A touch screen hangs on a jointed arm, whose first section is two parallel links, one above the other; this is the lower one. It turns on an M12 bolt at the shoulder. At the elbow, 220 mm away, an M8 bolt comes down through the upper link and the forearm, is pulled tight by an 800 N spring, and must end here; only its tip is threaded. Two hardened 6 mm stop pins, 40 long, are carried on the line between the bolts: one 25 mm from the shoulder, standing 10 mm out below, and one 25 mm from the elbow, standing 24 mm out above. Someone may push the screen against its stop with 50 N, 370 mm from the shoulder. 40 a year.

The hard case is the sideways push, since the shoulder's stop pin sits in this link alone. At that pin the moment is 50 x 345 = 17 N m. The bar is 14 wide and 30 high there, less the 6 mm hole, and sees about 19 MPa, far below the yield of 6061-T6.

The height of 30 mm gives the pins a long seat. Their holes are 5.98 mm, a press fit, with 4 mm of metal on each side. Round eyes of 28 mm at the shoulder and 22 mm at the elbow surround the bolts and blend into the bar with 6.5 mm radii.

At the elbow the upper 18 mm of the hole is opened to 9 mm for the bolt's plain shank, and the lower 12 mm is threaded M8, one and a half diameters. The outline is milled from plate in one clamping, which keeps bores and pin holes parallel, and then painted.

CAD program (build123d, mm):

```python
"""Lower link."""

import math
from build123d import *

STOP_PIN = (6, 40)
PRESSED = -0.02
SHOULDER_M = 12
SHOULDER_EYE = 28
ARM_L = 220
LINK_H = 30
LINK_EYE = 22
LINK_W = 14
LINK_R = 6.5
ARM_ANGLE = 222
FOREARM_ANGLE = 150
STOP_R = 25
NOSE_W = 8
CLEAR = {3: 3.4, 4: 4.5, 5: 5.5, 6: 6.6, 8: 9}
PITCH = {3: 0.5, 4: 0.7, 5: 0.8, 6: 1, 8: 1.25, 12: 1.75}
TAP_DRILL = {3: 2.5, 4: 3.3, 5: 4.2, 6: 5, 8: 6.8, 12: 10.2}
UP = (0, 0, 1)
CUT = Mode.SUBTRACT


def at(point, way=UP, along=None):
    return Plane(origin=point, z_dir=way, x_dir=along).location


def spots(points, way=UP, along=None):
    return [at(p, way, along) for p in points]


def pegs(points, way, d, length, mode=Mode.ADD):
    with Locations(*spots(points, way)):
        Cylinder(d / 2, length, align=(Align.CENTER, Align.CENTER, Align.MIN), mode=mode)


def drill(points, way, d, depth):
    """Holes into the face that looks along way."""
    pegs(points, -Vector(way), d, depth, CUT)


def tap(points, way, m, depth, blind=False):
    drill(points, way, m, depth)
    if blind:
        drill(points, way, TAP_DRILL[m], depth + 3 * PITCH[m])


def polar(length, angle, start=(0, 0)):
    return start[0] + length * math.cos(math.radians(angle)), start[1] + length * math.sin(math.radians(angle))


NOSE_ANGLE = ARM_ANGLE - 180 - FOREARM_ANGLE + math.degrees(math.asin((NOSE_W + STOP_PIN[0]) / 2 / STOP_R))
SHOULDER_BORE = SHOULDER_M + 0.2


def link(length, eye, hole, nose=False):
    with BuildSketch() as outline:
        Rectangle(length, LINK_W, align=(Align.MIN, Align.CENTER))
        Circle(eye / 2)
        with Locations((length, 0)):
            Circle(LINK_EYE / 2)
        if nose:
            SlotCenterPoint(polar(STOP_R / 2 + 1, NOSE_ANGLE), (0, 0), NOSE_W)
        on_eyes = [v for v in outline.vertices() if abs(math.hypot(v.X, v.Y) - eye / 2) * abs(math.hypot(v.X - length, v.Y) - LINK_EYE / 2) < 0.01]
        fillet([v for v in on_eyes if abs(v.Y) > 1], LINK_R)
    extrude(outline.sketch, amount=LINK_H)
    drill([(0, 0, LINK_H)], UP, hole, LINK_H)


with BuildPart() as bar:
    link(ARM_L, SHOULDER_EYE, SHOULDER_BORE)
    tap([(ARM_L, 0, LINK_H)], UP, 8, LINK_H)
    drill([(ARM_L, 0, LINK_H)], UP, CLEAR[8], 0.6 * LINK_H)  # takes the bolt's plain shank
    drill([(x, 0, LINK_H) for x in (STOP_R, ARM_L - STOP_R)], UP, STOP_PIN[0] + PRESSED, LINK_H)

result = bar.part
```
